- Carries the handlebar and console of a home exerciser, and hides their wire.
- Datum: where its axis meets the horizontal steel plate it is welded to. The axis leans 30° back toward the rider.
- Console bracket: a U bent from 3 mm sheet, with 3 mm inside radii. The underside of its web crosses the axis 208 mm up, tilted back a further 32°. Its cheeks are 40.8 mm apart and take 4.2 mm tapping screws from both sides, at 180 up and 13 behind the axis, and at 196 up and 12 ahead.
- Handlebar bracket: also 40.8 mm between cheeks, with two M8 cross bolts 8 mm ahead of the axis, 123 and 158 up.
- A plastic cover surrounds the foot with an opening that narrows upward to 82.6 × 42.6 mm, and is screwed on from both sides at 68 up.
- A lead with a 7 × 20 mm plug is tucked inside.
- Load: a level pull of 300 N toward the rider at the hand grips, 354 mm above the plate.
- 20,000 a year, indoors.

The wire needs a hollow post, and the two brackets need flat sides about 40 mm apart. An 80 × 40 mm oval steel tube with a 1.5 mm wall gives both, passes the cover's opening with at least 1.3 mm all round, and puts its long side fore and aft, where the rider pulls.

The pull makes 300 × 354 = 106 Nm at the foot. Over a section modulus of about 5,300 mm³ that is 20 MPa.

The tube is sawn at both ends: 30° at the foot, so that it stands on the horizontal plate, and 32° at the top for the console, where it ends 3 mm short of the bracket's web to clear the bends. The bolt holes are 13 mm, to take welded sleeves; bolts tightened across a 1.5 mm wall would pull the flat sides in. The tapping screws get 3.3 mm pilots through both sides. S235 suits the welding, and the post is powder coated with the frame.

The model, in FreeCAD:

```python
"""Post, drawn upright: z runs up its leaning axis from the datum, x ahead and square to it."""

import math

import FreeCAD as App
import Part
from FreeCAD import Vector

OVAL = (80, 40, 20, 1.5)
LINER = (13, 13, 6.5, 2)
SHEET = 3
PILOT = 3.3
POST_LEAN = 30
POST_L = 208
POST_MITRE = 32
COVER_SCREW = (0, 68)
HANDLE_Z = 148
HANDLE_BOLTS = [(8, -25), (8, 10)]
MOUNT_TABS = [(-26, -17), (4, -17)]


def oval_bar(length, width):
    """Solid bar of oval section, longer than the post at both ends."""
    r = width / 2
    c = length / 2 - r
    z = -40
    outline = Part.Wire([
        Part.LineSegment(Vector(-c, -r, z), Vector(c, -r, z)).toShape(),
        Part.Arc(Vector(c, -r, z), Vector(c + r, 0, z), Vector(c, r, z)).toShape(),
        Part.LineSegment(Vector(c, r, z), Vector(-c, r, z)).toShape(),
        Part.Arc(Vector(-c, r, z), Vector(-c - r, 0, z), Vector(-c, -r, z)).toShape(),
    ])
    return Part.Face(outline).extrude(Vector(0, 0, POST_L + 80))


def side_holes(d, places, frame=App.Placement()):
    """Pins along Y, through both walls of the post."""
    return [
        Part.makeCylinder(
            d / 2, 2 * OVAL[1], frame.multVec(Vector(x, -OVAL[1], z)), Vector(0, 1, 0)
        )
        for x, z in places
    ]


w, h, _, wall = OVAL

# The post's side view, between its leaning foot and its mitred top
foot = w * math.tan(math.radians(POST_LEAN))
mitre = w * math.tan(math.radians(POST_MITRE))
top = POST_L - SHEET / math.cos(math.radians(POST_MITRE))
outline = Part.makePolygon([
    Vector(-w, -h, foot),
    Vector(w, -h, -foot),
    Vector(w, -h, top + mitre),
    Vector(-w, -h, top - mitre),
    Vector(-w, -h, foot),
])
side = Part.Face(outline).extrude(Vector(0, 2 * h, 0))

# The console bracket's frame, where the underside of its web crosses the axis
mount = App.Placement(Vector(0, 0, POST_L), App.Rotation(Vector(0, -1, 0), POST_MITRE))

tube = oval_bar(w, h).cut(oval_bar(w - 2 * wall, h - 2 * wall))
pins = (
    side_holes(LINER[0], [(x, HANDLE_Z + z) for x, z in HANDLE_BOLTS])
    + side_holes(PILOT, [COVER_SCREW])
    + side_holes(PILOT, MOUNT_TABS, mount)
)
result = tube.common(side).cut(pins)
Part.show(result)
```
